An end plate closes the mouth of a flat steel tube in a machine's base, and something inside the tube has to take its screws.

- The tube has 8 mm walls and is 35 mm high inside, and is of mild steel.
- Two of these parts sit in each mouth, flush with the tube's end.
- The end plate is 12 mm thick and held by M6 × 25 countersunk screws.
- Each screw's axis lies 10 mm above the tube's inner floor.
- The load is only the screw's tightening and an occasional knock on the plate.
- It must not turn or come loose when the plate is taken off for repairs.
- Yearly need: 1,200.

With the screw 10 mm above the tube's floor, a 20 mm square bar puts its centre exactly there. The lug then needs no locating in height: it stands on the floor, flush with the tube's end, and is welded. Any of its four sides may face down, so it cannot be fitted wrongly.

I saw it 12 mm long from mild steel, which welds to the tube without trouble. Behind a 12 mm plate the M6 × 25 screw has 13 mm left, so it fills the whole thread and its tip just shows. Twelve millimetres is two diameters of thread, ample for a cover screw. The hole is tapped right through, so coating and chips can be cleared from it. Above the lug 15 mm of the tube's height stays open.

CAD program (CadQuery, mm):

```python
"""Cap lug."""

import cadquery as cq

CAP_LUG = 20


def make_cap_lug():
    """Welded in the tube's mouth, it takes an end plate's screw; z runs along the screw's axis from the tube's end inward, 10 above the tube's inner floor"""
    return (
        cq.Workplane("XY")
        .rect(CAP_LUG, CAP_LUG)
        .circle(6 / 2)
        .extrude(12)
    )


result = make_cap_lug()
```
